When someone leans on a parked drone's rotor, the beam that carries the arm must not bend sideways at the deck; a brace in the corner between beam and end rail prevents that. Take as datum the upright line where the rail's outer face meets the beam's side, with 146° between them. The rail's face is free for 124 mm from there to the craft's centre line, where a mirrored brace needs its own half, and the beam's side is free for 160 mm, up to a hinge. Both faces are 30 mm high, with flush tops. Rail and beam are 6061-T6 tubes, and the brace is welded to both. The push is 100 N, 480 mm out along the beam. It stands in the rain, and the yearly need is 480.

The brace works in tension or compression, so a straight tube does the job. It is 6061-T6, like the rail and the beam, with which it is welded and coated in one go, and 30 mm high to lie flush in the jig.

It meets the rail at 19° and the beam at 15°. Its foot covers 51 to 112 mm on the rail, and its head 64 to 141 mm on the beam, which leaves 18 mm to the hinge.

If the beam turned freely about the corner, the brace would hold 100 × 480 / 103 = 466 N across the beam, or 466 / sin 15° = 1.8 kN along itself. The 20 × 30 × 1.5 mm section has 141 mm², so that is 13 MPa.

The price of the flat angles is two mitres of 71° and 75° from square, which are milled after sawing. A 3 mm vent for welding sits in the upright side that faces the corner, where no water stands.

CAD program (FreeCAD, mm):

```python
"""End strut.

The origin is where its axis meets the rail's face, 82 mm from the corner and at half height.
x runs along the strut to the beam, y to the side on which the corner lies, and z up.
"""

import math
import FreeCAD as App
import Part
from FreeCAD import Vector

ARM_TUBE = (30, 30, 2)
WEB_TUBE = (20, 30, 1.5)
VENT_D = 3  # lets the air out of closed tubes while they are welded
ARM_Z = 445
ARM_HALF = ARM_TUBE[0] / 2
HALF_L = 274
ARM_ROOT_X, ARM_ANGLE = 172, 56  # the arm axes meet in pairs on the centre line
END_STRUT_Y, END_STRUT_ANGLE = 12, 71
X, Y = Vector(1, 0, 0), Vector(0, 1, 0)


def way(angle, first, second):
    """The direction that lies angle degrees from first toward second."""
    return first * math.cos(math.radians(angle)) + second * math.sin(math.radians(angle))


ARM_ROOT = Vector(ARM_ROOT_X, 0, ARM_Z)
ARM_SIDE = way(ARM_ANGLE + 90, X, Y)
STUB_OUTER = (ARM_ROOT - ARM_SIDE * ARM_HALF, ARM_SIDE)

w, h, wall = WEB_TUBE
along = way(END_STRUT_ANGLE, X, Y)
side = way(END_STRUT_ANGLE + 90, X, Y)
# The strut's outer face passes edge_point
edge_point = Vector(HALF_L, END_STRUT_Y, ARM_Z)
axis = edge_point + side * (w / 2)

# The strut is cut to lie against two faces, each (point, normal)
faces = ((Vector(HALF_L, 0, 0), X), STUB_OUTER)
reach = [(at - axis).dot(normal) / along.dot(normal) for at, normal in faces]
length = reach[1] - reach[0]
# Change of x per unit of y along each mitre
start, end = [-normal.dot(side) / normal.dot(along) for _, normal in faces]

outline = Part.makePolygon([
    Vector(-w / 2 * start, -w / 2, -h / 2),
    Vector(length - w / 2 * end, -w / 2, -h / 2),
    Vector(length + w / 2 * end, w / 2, -h / 2),
    Vector(w / 2 * start, w / 2, -h / 2),
    Vector(-w / 2 * start, -w / 2, -h / 2),
])
tube = Part.Face(outline).extrude(Vector(0, 0, h))

spare = 100
bore = Part.makeBox(length + 2 * spare, w - 2 * wall, h - 2 * wall,
                    Vector(-spare, -w / 2 + wall, -h / 2 + wall))
tube = tube.cut(bore)

# The vent goes through the wall on the +y side only
vent = Part.makeCylinder(VENT_D / 2, wall + 2, Vector(length / 2, w / 2 - wall - 1, 0), Y)

result = tube.cut(vent)
Part.show(result)
```
